A robotic mower's nose rides on swivelling casters that also drop when it is lifted, and this upright pin is what each one turns and slides on. Heights are from the ground with the caster loaded (mm): the fork grips it from 70 to 78.5 in a 7.92 bore; it runs in a fixed plain bearing of 8.2 bore from 78.5 to 127 and must fall 8 before a bought clip, 14 across and 0.9 thick for a 7 groove, stops it on the bearing's top. An 8 x 3 magnet goes on its upper end, under a roof at 142. Under the fork's crown a 68 wheel turns, its axle 18 behind the pin and 34 up. The ground pushes sideways with up to 75 N, in wet grass, and 60,000 are used a year.

Bending is worst where the pin enters the bearing: 75 N × 78.5 mm = 5.9 N m, which on 8 mm diameter gives 117 MPa. Stainless 304 carries that and does not rust in wet grass, where rust would stop it from dropping.

A plain shank with a head is made for cold heading, with no chips and a smooth running surface. The groove is rolled, and so is a knurl that bites into the fork, where the shank is already 0.08 mm oversize.

The head is 12 mm across and only 2.5 mm high. It carries the fork from below and clears the wheel's tread by about 1.7 mm. The groove starts at 135 mm, 8 mm above the bearing's top, and so sets the drop. The stem ends at 138 mm. The magnet on it then reaches 141 mm, 1 mm short of the roof.

The model, in OpenSCAD:

```openscad
// Caster stem. The knurl isn't drawn; it stays inside the fork, between z = 70 and 78.5, clear of the bearing.

$fn = 96;

SHAFT_CLIP = [7, 14, 0.9];
FORK_Z = 70;
CASTER_TOP = 127;
CASTER_DROP = 8;

STEM_HEAD = [12, 2.5];
STEM_D = 8;
STEM_GROOVE = CASTER_TOP + CASTER_DROP;

// A head under z = start, a shank, and a groove for an E-clip that begins at z = groove.
module headed_pin(d, head, start, groove, clip) {
    r = d / 2;
    rim = head[0] / 2;
    neck = clip[0] / 2;
    under = start - head[1];
    beyond = groove + clip[2] + 0.05;
    end = groove + 3;

    rotate_extrude()
        polygon([
            [0, under], [rim - 0.4, under], [rim, under + 0.4], [rim, start],
            [r, start], [r, groove], [neck, groove], [neck, beyond],
            [r, beyond], [r, end - 0.5], [r - 0.5, end], [0, end]
        ]);
}

headed_pin(STEM_D, STEM_HEAD, FORK_Z, STEM_GROOVE, SHAFT_CLIP);
```
